- Role: the outer wall of a vacuum furnace, which also carries the furnace's front end.
- Datum: its rear edge, which stands on a 53 mm lip.
- Rear: fits over a tantalum spigot, 50.8 mm across and 5 mm high, with three M2 threads 3 mm up at 90°, 210° and 330°. It must come off there for heater repairs.
- Front: takes a tantalum ring, 50.8 mm across and 4 mm thick, whose front face is at 224 mm. The ring stays in for good.
- Inside: a foil shield, 50.5 mm across. Outside: a port bore of 60 mm.
- Load: 8.2 N m of bending at the rear, from a knock at the front.
- Service: 1e-10 mbar, contents up to 1000 °C. The product is lifted by hand, so weight counts.
- 40 a year.

Both neighbours are tantalum, and the front ring stays for good, so tantalum sheet lets me weld it in. The blank is laser-cut with its holes, rolled and seam welded; that needs no special tooling and gives one even thickness.

The wall is 0.5 mm, 52 mm outside and 51 mm inside. That leaves 0.1 mm all round on spigot and ring, enough for a rolled tube. As a beam it is hardly loaded: 8.2 N m over a section modulus of 1,030 mm³ is 8 MPa. The sleeve weighs 0.30 kg, and a thicker wall adds in proportion.

The weak place is the rear, where three 2.2 mm holes take M2 screws. The farthest screw sees up to 160 N (8,200 / 51.5), or 160 MPa on a 0.5 × 2 mm contact. That is close to annealed tantalum's yield, so a thinner sheet would dent there. The rear edge stands on the lip, which takes the compression side.

The part in build123d (millimetres):

```python
"""Outer sleeve."""

from build123d import *

SHEET_PLAY = 0.2
SLEEVE_D = 52
BASE_Z = 65
LIP_T = 1
RIM_Z = 290
SLEEVE_T = 0.5
SLEEVE_SCREW_Z = 4
SLEEVE_HOLE = 2.2
SLEEVE_BORE = SLEEVE_D - 2 * SLEEVE_T
SLEEVE_Z = BASE_Z + LIP_T
BASE_SEAT = SLEEVE_BORE - SHEET_PLAY
CUT = Mode.SUBTRACT


def radial(angle, r, z):
    """A place on a round wall, its z pointing outward."""
    return Rot(0, 0, angle) * Pos(r, 0, z) * Rot(0, 90, 0)


SLEEVE_SCREW_ANGLES = (90, 210, 330)
SLEEVE_SCREW_PLACES = [radial(angle, BASE_SEAT / 2, SLEEVE_SCREW_Z) for angle in SLEEVE_SCREW_ANGLES]


def make_tube(d, bore, length):
    with BuildPart() as tube:
        with BuildSketch():
            Circle(d / 2)
            if bore:
                Circle(bore / 2, mode=CUT)
        extrude(amount=length)
    return tube.part


with BuildPart() as sleeve:
    add(make_tube(SLEEVE_D, SLEEVE_BORE, RIM_Z - SLEEVE_Z))
    with Locations(*[Pos(0, 0, -LIP_T) * place for place in SLEEVE_SCREW_PLACES]):
        Cylinder(SLEEVE_HOLE / 2, 4 * SLEEVE_T, mode=CUT)

result = sleeve.part
```
